This is the left side wall of a robot's display column. It holds the edges of front pane and rear panel, makes room for the display's edge, and a thin outer cover is bonded to it. Five a year, indoors, visible.

Datum O lies in the plane of the wall's inner face, 1,075 mm above the floor and just behind the wall's rear edge. t runs up the column, leaning 10.5 degrees toward the rear; d is square to it, toward the display. The two side walls converge toward the rear by 5.7 degrees each.

- Display: t = -709 to 19, d = 95 to 135, reaching up to 20.5 mm into the wall.
- Pane: 5 mm thick, d = 143 to 148, in a bought 8 x 8 mm foam channel.
- Rear panel: its inside is 15.5 mm ahead of O and leans 9 degrees. Six M4 screws, 16.6 mm outward from the wall's inner face, the first 22 mm down the panel from the point square to O, then every 110.5 mm.
- Post brackets: M5 screws at t = -100 and -480, d = 65 and 79.
- A sensor housing passes through 243 to 327 mm above the floor, from 285 mm ahead of O.
- The shell of the robot's base lies under the wall's rear part. Its top is 478 mm above the floor at 102 mm ahead of O, and 466 mm at 186 mm ahead. There its edge turns down, to 214 mm ahead of O at 245 mm above the floor.

A 152 mm wheel turns at the wall's foot, its axle 194 mm ahead of O and 76 mm above the floor. The wall ends 50 mm above the floor and meets the head's side wall just above O. Someone may push it with 120 N.

The display reaches 20.5 mm into this wall, so it can't be a thin shell. I rout it from a 30 mm ABS slab, which takes paint and bonds well to the cover.

The display's pocket is 22 mm deep and leaves 8 mm of wall outside it. Next to it runs an 8 x 8 mm groove for the foam channel, with a 0.8 mm lead-in. Only 2.8 mm stand between pocket and groove, and 2 mm at the lead-in. That is the thinnest place, but the foam loads it lightly.

Screws that may be undone again go into heat-set inserts: six M4 in the rear edge, in holes 11 mm deep, and four M5 in the inner face, in holes 16 mm deep. The 120 N push passes mainly through the four M5 points to the posts.

An 85 mm high notch clears the sensor housing, and the foot is cut away round the wheel up to 150 mm above the floor. Three windows lighten the slab, with corners of 12 mm radius that a router cutter can follow. The display-side edge is bevelled at 45 degrees over 27 mm of the thickness.

The model, in CadQuery:

```python
"""Column cheek left.

It is drawn as its right-hand twin and mirrored at the end. In the twin, u (x) runs toward the display,
v (y) up from the floor and w (z) outward, with the outer face at w = 0.
Mirrored, x runs toward the rear, and the brief's O lies at (-95.5, 1075, -30).
"""

import math
import cadquery as cq

BOND = 0.1  # glue line
SIDE_X, TAPER = 201, 5.7
BEND = (98, 1075)
BEND_R, THROAT_R = 200, 12
ARM_SLOPE, COLUMN_LEAN = 26.5, 9
CREST_R, CREST_ALONG = 180, 25  # the outer edge turns more tightly than BEND_R, further up the arm
BACK_R, BACK_START = 4600, 14.8
COVER_END = [(200, 480), (294, 468), (323, 245)]  # lower edge (u, v)
FOOT_U = 421
FOOT_V = 50
FOOT_NOTCH = (374, 150)  # (u, v): the foot is cut away behind and below this point, round the wheel
CHEEK_T, BEVEL = 30, 27
CHEEK_SEAM = [(110, 1099), (300, 1137)]
RELIEF_R = 16
COLUMN_WINDOWS = [[(142, 1075), (228, 1090), (241, 1020), (152, 1010)], [(162, 950), (252, 962), (311, 645), (211, 635)], [(221, 575), (322, 587), (339, 495), (234, 495)]]
PANEL_T, GLASS_T = 4, 5
GROOVE_W, GROOVE_DEPTH, GROOVE_LEAD = 8, 8, 0.8
INNER_SCREWS = [-22 - 110.5 * k for k in range(6)]
PANEL_SCREW_W = -13
GLASS_LEAN, GLASS_AT, FASCIA_AT, CROWN_R = 10.5, 148, 157, 140  # outer faces, from the centre of the bend
BEZEL_END = -265
BAND_Y = (383, 423)
BAND_Z = (243, 327)
POST_D = (47, 87)
BRACKETS = (-100, -480)
BRACKET_SCREWS = (18, 32)
DISPLAY_POCKET = ((-724, 45), (92, 138), 22)  # in the cheeks: t, d and depth; a wall of 2.8 stays behind the glazing's groove
CHEEK_INSERTS = {4: (8, 11), 5: (10, 16)}  # length, and depth of the hole


def sin(angle):
    return math.sin(math.radians(angle))


def cos(angle):
    return math.cos(math.radians(angle))


def tan(angle):
    return math.tan(math.radians(angle))


def polar(centre, radius, angle):
    return (centre[0] + radius * cos(angle), centre[1] + radius * sin(angle))


def half_width(y, w=0):
    """How far from the middle a side's plane lies."""
    return SIDE_X + y * tan(TAPER) + w / cos(TAPER)


def slope_plane(y, z, angle):
    """A plane across the robot whose y axis rises at this angle toward the display end."""
    return cq.Plane((0, y, z), (1, 0, 0), (0, -sin(angle), cos(angle)))


def throat_plane(angle, slope):
    """The face of a panel that runs from one cover's inner edge to the other's."""
    u, v = polar(BEND, THROAT_R, angle)
    return slope_plane(u * cos(TAPER), v, math.degrees(math.atan2(sin(slope), cos(slope) * cos(TAPER))))


CREST = polar(polar(BEND, BEND_R - CREST_R, 90 + ARM_SLOPE), CREST_ALONG, ARM_SLOPE)
BACK_CENTRE = polar(CREST, CREST_R - BACK_R, BACK_START)
SIDE = cq.Plane((SIDE_X, 0, 0), (sin(TAPER), cos(TAPER), 0), (cos(TAPER), -sin(TAPER), 0))
TO_CHEEK = cq.Location(SIDE).inverse
ARM = slope_plane(*BEND, ARM_SLOPE)
COLUMN = cq.Plane((0, *BEND), (0, -sin(GLASS_LEAN), cos(GLASS_LEAN)), (0, cos(GLASS_LEAN), sin(GLASS_LEAN)))
INNER = throat_plane(COLUMN_LEAN, 90 + COLUMN_LEAN)  # the rear panel's outer face, z toward the rear
CROWN_ANGLE = 90 + ARM_SLOPE - GLASS_LEAN
CROWN_T = (FASCIA_AT - CROWN_R - (GLASS_AT - CROWN_R) * cos(CROWN_ANGLE)) / sin(CROWN_ANGLE)  # where the glazing ends up the column
CROWN_AXIS = COLUMN.toWorldCoords((CROWN_T, 0, GLASS_AT - CROWN_R))
CROWN_CENTRE = (CROWN_AXIS.y, CROWN_AXIS.z)


def column_t(z, d):
    """How far up the column a height lies, at depth d."""
    return (z - BEND[1] - d * sin(GLASS_LEAN)) / cos(GLASS_LEAN)


def on_post(t, d):
    """(y, z) of a point of the column."""
    point = COLUMN.toWorldCoords((t, 0, d))
    return (point.y, point.z)


def on_cheek(y, z, depth):
    """(u, v) of a point that lies so deep under a cheek's inner face."""
    return ((y + (depth - CHEEK_T) * sin(TAPER)) / cos(TAPER), z)


def rounded_polygon(points, radius, height):
    """A prism with rounded corners that stands on the cheek's inner face."""
    return (
        cq.Workplane("XY", origin=(0, 0, -CHEEK_T))
        .polyline(points).close()
        .extrude(height)
        .edges("|Z").fillet(radius)
    )


def hook_outside(w, inset=0):
    """The outer edge of column and head."""
    foot = polar(BACK_CENTRE, BACK_R - inset, 0)
    shoulder = polar(CREST, CREST_R - inset, 90 + ARM_SLOPE)
    tip = polar(shoulder, -545, ARM_SLOPE)
    return (
        cq.Workplane("XY", origin=(0, 0, w))
        .moveTo(*foot)
        .threePointArc(polar(BACK_CENTRE, BACK_R - inset, BACK_START / 2), polar(BACK_CENTRE, BACK_R - inset, BACK_START))
        .threePointArc(polar(CREST, CREST_R - inset, (BACK_START + 90 + ARM_SLOPE) / 2), shoulder)
        .lineTo(*tip)
        .lineTo(tip[0], foot[1])
        .close()
        .val()
    )


def groove_slot(width, depth=0, low=BAND_Z[1] - 10):
    """The outline of the groove that takes the front pane and, further up, the panes of the head."""
    middle = CROWN_R - GLASS_T / 2
    tip = ARM.toWorldCoords((0, BEZEL_END - 1, FASCIA_AT - GLASS_T / 2))
    points = [
        on_post(column_t(low, GLASS_AT), GLASS_AT - GLASS_T / 2),
        polar(CROWN_CENTRE, middle, GLASS_LEAN),
        polar(CROWN_CENTRE, middle, GLASS_LEAN + CROWN_ANGLE / 2),
        polar(CROWN_CENTRE, middle, 90 + ARM_SLOPE),
        (tip.y, tip.z),
    ]
    a, b, c, d, e = [on_cheek(y, z, GROOVE_DEPTH / 2) for y, z in points]
    return (
        cq.Workplane("XY", origin=(0, 0, depth - CHEEK_T))
        .moveTo(*a).lineTo(*b)
        .threePointArc(c, d)
        .lineTo(*e)
        .offset2D(width / 2)
    )


def groove_mouth(width, lead):
    """The lead-in of a slot along the groove."""
    return cq.Solid.makeLoft([groove_slot(width + 2 * (lead - depth), depth).val() for depth in (-0.5, lead + 0.5)], True)


def bracket_place(t):
    """A cover bracket: its origin where the post's face meets the cheek's, x toward the middle, z toward the display."""
    y, z = on_post(t, POST_D[0])
    along = COLUMN.zDir.cross(SIDE.zDir).normalized()
    return cq.Location(cq.Plane((half_width(y, -CHEEK_T), y, z), COLUMN.zDir.cross(along), COLUMN.zDir))


BRACKET_ANGLE = math.degrees(math.acos(sin(TAPER) * cos(GLASS_LEAN)))
BRACKET_LEG = cq.Location(cq.Plane((0, 0, 0), (-cos(BRACKET_ANGLE), 0, sin(BRACKET_ANGLE)), (sin(BRACKET_ANGLE), 0, cos(BRACKET_ANGLE))))  # on the cheek


def cheek_seats():
    """The heat-set inserts: thread and place, looking out of the hole."""
    panel = [(half_width(INNER.toWorldCoords((0, y, 0)).y, PANEL_SCREW_W), y) for y in INNER_SCREWS]
    return [*((4, cq.Location(INNER) * cq.Location((x, y, -PANEL_T))) for x, y in panel),
            *((5, bracket_place(t) * BRACKET_LEG * cq.Location((x, 0, 0))) for t in BRACKETS for x in BRACKET_SCREWS)]


# The plate, with its bevelled outer edge
plate = cq.Workplane(obj=cq.Solid.makeLoft([hook_outside(0), hook_outside(BEVEL - CHEEK_T), hook_outside(-CHEEK_T, BEVEL)], True))

# The column's outline, from the seam down to the foot
(u0, v0), (u1, v1) = CHEEK_SEAM
corner = COVER_END[-1]
outline = (
    cq.Workplane("XY", origin=(0, 0, -CHEEK_T))
    .polyline([
        (u0, v0 - BOND / 2), (u1, v1 - BOND / 2), (500, v1), (500, FOOT_V),
        (FOOT_NOTCH[0], FOOT_V), FOOT_NOTCH, (corner[0], FOOT_NOTCH[1]),
        *reversed(COVER_END), (0, COVER_END[0][1]), (0, 700),
    ])
    .close()
    .extrude(CHEEK_T)
)
for point in (COVER_END[1], corner, FOOT_NOTCH):
    outline = outline.edges(cq.selectors.NearestToPointSelector((*point, -CHEEK_T / 2))).fillet(11)
plate = plate.intersect(outline)

plate = plate.cut(cq.Workplane("XY", origin=(*CHEEK_SEAM[0], -CHEEK_T)).circle(RELIEF_R).extrude(CHEEK_T))

# room for the sensor band
band = (
    cq.Workplane("XY", origin=(BAND_Y[0] - 11, sum(BAND_Z) / 2, -CHEEK_T))
    .rect(200, BAND_Z[1] - BAND_Z[0] + 1, centered=(False, True))
    .extrude(CHEEK_T)
    .edges("|Z").fillet(10.5)
)
plate = plate.cut(band)

for window in COLUMN_WINDOWS:
    plate = plate.cut(rounded_polygon(window, 12, CHEEK_T))

# the foot stands back from the cover
foot_bevel = (
    cq.Workplane("XZ", origin=(0, BAND_Z[0], 0))
    .polyline([(FOOT_U, 1), (FOOT_U, BEVEL - CHEEK_T), (FOOT_U - BEVEL - 1, -CHEEK_T - 1), (500, -CHEEK_T - 1), (500, 1)])
    .close()
    .extrude(BAND_Z[0])
)
plate = plate.cut(foot_bevel)

# up to the inside of the rear panel
throat = cq.Workplane(INNER).workplane(offset=-PANEL_T).rect(2000, 4000).extrude(2000)
plate = plate.cut(throat.val().moved(TO_CHEEK))

# The groove for the glazing
plate = plate.cut(groove_slot(GROOVE_W).extrude(GROOVE_DEPTH))
plate = plate.cut(groove_mouth(GROOVE_W, GROOVE_LEAD))

# The recess that takes the display's edge
(low, high), (back, front), pocket_depth = DISPLAY_POCKET
pocket = [on_cheek(*on_post(t, d), pocket_depth / 2) for t, d in ((low, back), (low, front), (high, front), (high, back))]
plate = plate.cut(rounded_polygon(pocket, 10.5, pocket_depth))

# The holes for the inserts
for m, place in cheek_seats():
    depth = CHEEK_INSERTS[m][1]
    bore = cq.Solid.makeCylinder((m + 1) / 2, depth + 1, cq.Vector(0, 0, -depth))
    plate = plate.cut(bore.moved(TO_CHEEK * place))

result = plate.mirror("YZ")
```
